The gear chamber of a guitar tuning peg is open at the back for assembly. This part closes it for good, keeping grease in and dust out, and it is the face that the guitarist sees.

- Seat: a 13.0 mm bore in chromed zinc, 1.5 mm deep, with a 30 degree lead-in that is 13.3 mm wide at the mouth.
- The seat's floor is a ledge round an 11.7 mm opening.
- The outer face finishes flush with the housing.
- A 5 mm screw head turns on the same axis. Its top lies 0.98 mm below the flush face; leave at least 0.3 mm of air.
- It must stay in without glue or screws, and carries no working load.
- Sweat must not spoil its look.
- 300,000 a year.

A flat disc would need something to hold it at the right height. A shallow cup pressed in rim first does this itself: the rim meets the ledge just as the outer face comes flush, so its height equals the seat's 1.5 mm depth.

The cup is drawn from 0.35 mm aluminium strip, polished, then clear anodised and sealed. Left bare, it would miss the need on sweat: salt dulls and pits polished aluminium, the sooner where it touches chromed zinc. The layer is about 0.005 mm thick and adds only some 0.005 mm to the diameter; sealing closes its pores, so that sweat doesn't stain it. The cup's inner face leaves 0.98 - 0.35 = 0.63 mm above the screw head.

The outside is 13.06 mm, an interference of 0.06 mm in the bore. The anodised layer and the chrome in the seat tighten this a little. The outer corner has a 0.7 mm radius, twice the strip's thickness, which the draw can form without tearing. The rim is straight above it, to grip the bore.

CAD program (FreeCAD, mm):

```python
"""Back cap."""

import FreeCAD as App
import Part
from FreeCAD import Vector

# Sizes before clear anodising, which adds about 0.005 to the diameter
CAP_SEAT_D = 13
CAP_H, CAP_T, CAP_GRIP = 1.5, 0.35, 0.06  # the cap is flush when its rim meets the floor of its seat
CAP_R = 0.7


def rounded_disc(radius, height, fillet):
    disc = Part.makeCylinder(radius, height)
    bottom = [e for e in disc.Edges if e.BoundBox.ZMax < height / 2]
    return disc.makeFillet(fillet, bottom)


cap_radius = (CAP_SEAT_D + CAP_GRIP) / 2
cap = rounded_disc(cap_radius, CAP_H, CAP_R)
# the cavity runs out through the open top
cavity = rounded_disc(cap_radius - CAP_T, CAP_H, CAP_R - CAP_T)
cap = cap.cut(cavity.translated(Vector(0, 0, CAP_T)))

result = cap
Part.show(result)
```
